This door closes the button-cell compartment of a child's toy, made 200,000 times a year; it may open only with a tool, and its screw must stay with it. Measured from the screw's axis on the seat face, the opening is 21.1 mm wide, ends 18.95 mm above and is open below, where the seat ends 3.7 mm from the axis, the surrounding skin stands 1.4 mm over the seat, and at 4.5 mm to each side a pocket 4.8 mm wide runs behind that skin up to 20 mm, 0.2 mm higher than the seat. The M2 screw is 5 mm long under a 4 × 1.6 mm head and necked to 1.5 mm except for its last 1.7 mm, its nut begins 3.5 mm below the seat, and round it there is a recess 7.2 mm wide and 1.4 mm deep.

A flat ABS plate, injection moulded, 20.6 × 22.2 × 1.4 mm, fills the opening flush with 0.25 mm of gap at sides and top. Two tabs 4 mm wide reach 1 mm past its top edge and hook 0.75 mm behind the skin, so a single screw is enough.

The screw's head is 1.6 mm high, more than the plate's thickness. A 6.2 mm boss on the inside therefore carries the seat deeper and leaves 1.2 mm of plastic under the head.

The hole is 1.7 mm. The M2 thread has to be screwed through it once; after that the 1.5 mm neck turns freely and the thread can't slip back out. The neck is 3.3 mm long, so the screw floats 3.3 − 1.2 = 2.1 mm. It needs 1.7 mm to leave the nut, so the door opens with its screw still attached.

The model, in build123d:

```python
"""Battery door, in the whole toy's axes: x across, y outward through the door, z up.

The brief's datum, the screw's axis on the seat face, lies at (0, 19.2, 96.5).
"""

from bisect import bisect
from math import cos, hypot, radians, sin, tan
from build123d import *

DRAFT = 1.2  # degrees
SLOPE = tan(radians(DRAFT))
SHOULDER_Z = 100
WELL_D = 4.2
BAY_Z = 108.3
BAY_D = 12
DOOR_Y, DOOR_T, DOOR_W, DOOR_Z = 19.2, 1.4, 20.6, (93, 115.2)
DOOR_TAB_X = 4.5
DOOR_TAB_W = 4
DOOR_TAB_L = 1
DOOR_TAB_T = 1.1
DOOR_SCREW_Z = 96.5
DOOR_HOLE_D = 1.7
DOOR_SINK, DOOR_BOSS_D, DOOR_BOSS_Y = 1.6, 6.2, 17.8  # the screw's head lies flush in the door
ARM_X = 24.4
ARM_SPLAY = 17
ARM_SEAM = ((-50, 0), (9, 0), (16.5, 2.4), (86.5, -9.6))  # distance down the toy's arm, and y; the door doesn't use it


class Side:
    """One side of a mould's parting: u and v lie in the parting, w runs along the pull."""

    def __init__(self, origin, u, v, w, seam=None):
        self.origin, self.u, self.v, self.w = (Vector(a) for a in (origin, u, v, w))
        self.seam = seam

    def __call__(self, u, v, w=0):
        point = self.origin + self.u * u + self.v * v + self.w * w
        return point + Vector(0, self.seam(point), 0) if self.seam else point

    def plane(self, u, v, w=0):
        return Plane(self(u, v, w), z_dir=self.w)

    def space(self, start=0):
        """All that lies on this side."""
        if not self.seam:
            return block(self, ((-150, -150), (150, -150), (150, 150), (-150, 150)), start, start + 80, slope=0)
        limb = arm_side(self.w.Y)
        line = [limb(-60, s, start) for s, _ in ARM_SEAM]
        return Solid.extrude(Face(Wire.make_polygon([*line, line[-1] + self.w * 60, line[0] + self.w * 60])), limb.u * 120)


FRONT, BACK = (Side((0, 0, 0), (1, 0, 0), (0, 0, 1), (0, way, 0)) for way in (-1, 1))


def arm_seam(point):
    s = (point.X - ARM_X) * sin(radians(ARM_SPLAY)) - (point.Z - SHOULDER_Z) * cos(radians(ARM_SPLAY))
    k = min(max(bisect([row[0] for row in ARM_SEAM], s), 1), len(ARM_SEAM) - 1)
    (s0, y0), (s1, y1) = ARM_SEAM[k - 1:k + 1]
    return y0 + (y1 - y0) * (s - s0) / (s1 - s0)


def arm_side(way, splay=ARM_SPLAY):
    """The front (-1) or rear (1) side of the toy's left arm: u runs across it, v down it. The door doesn't use it."""
    a = radians(splay)
    return Side((ARM_X, 0, SHOULDER_Z), (cos(a), 0, sin(a)), (sin(a), 0, -cos(a)), (0, way, 0), arm_seam)


def inset(outline, by):
    """The outline with each edge moved inward."""
    turn = 1 if sum(a[0] * b[1] - a[1] * b[0] for a, b in zip(outline, (*outline[1:], outline[0]))) > 0 else -1
    out = []
    for k, (u, v) in enumerate(outline):
        (a, b), (c, d) = (((p[1] - q[1]) / hypot(p[0] - q[0], p[1] - q[1]), (q[0] - p[0]) / hypot(p[0] - q[0], p[1] - q[1]))
                          for p, q in ((outline[k - 1], outline[k]), (outline[k], outline[(k + 1) % len(outline)])))
        reach = turn * by / (1 + a * c + b * d)
        out.append((u + (a + c) * reach, v + (b + d) * reach))
    return out


def block(side, outline, low, high, bevel=0.0, slope=SLOPE):
    """A drafted extrusion of the outline, which lies at low, with a bevel round its top."""
    way = 1 if high > low else -1
    levels = [(low, 0), (high - way * bevel, slope * (abs(high - low) - bevel))] + [(high, slope * abs(high - low) + bevel)] * (bevel > 0)
    rings = [[side(u, v, w) for u, v in inset(outline, by)] for w, by in levels]
    walls = [(a[k - 1], a[k], b[k], b[k - 1]) for a, b in zip(rings, rings[1:]) for k in range(len(outline))]
    return Solid(Shell([Face(Wire.make_polygon(corners)) for corners in (rings[0], *walls, rings[-1])]))


def cone(side, at, low, high, d, slope=SLOPE):
    """A round boss or core pin, d across at low, that tapers toward high."""
    axis = Plane(side(*at, low), z_dir=side.w * (1 if high > low else -1))
    length = abs(high - low)
    return Solid.make_cone(d / 2, d / 2 - slope * length, length, axis) if slope else Solid.make_cylinder(d / 2, length, axis)


def box_outline(u0, u1, v0, v1):
    return (u0, v0), (u1, v0), (u1, v1), (u0, v1)


def door_outline(more=0.0, drop=0.0):
    return box_outline(-DOOR_W / 2 - more, DOOR_W / 2 + more, DOOR_Z[0] - drop, DOOR_Z[1] + more)


with BuildPart() as door:
    add(block(BACK, door_outline(), DOOR_Y, DOOR_Y + DOOR_T, bevel=0.3))
    for x in (-DOOR_TAB_X, DOOR_TAB_X):
        with BuildSketch(Plane.YZ.offset(x)):
            root, tip = BAY_Z + BAY_D / 2 - 0.1, DOOR_Z[1] + DOOR_TAB_L
            Polygon((DOOR_Y, root - 0.3), (DOOR_Y - DOOR_TAB_T, root), (DOOR_Y - DOOR_TAB_T, tip - 0.3), (DOOR_Y, tip), align=None)
        extrude(amount=DOOR_TAB_W / 2, both=True)
    add(cone(BACK, (0, DOOR_SCREW_Z), DOOR_Y + 0.1, DOOR_BOSS_Y, DOOR_BOSS_D))
    with Locations(Plane((0, DOOR_Y + DOOR_T, DOOR_SCREW_Z), z_dir=BACK.w)):
        CounterBoreHole(DOOR_HOLE_D / 2, WELL_D / 2 + 0.05, DOOR_SINK)

result = door.part
```
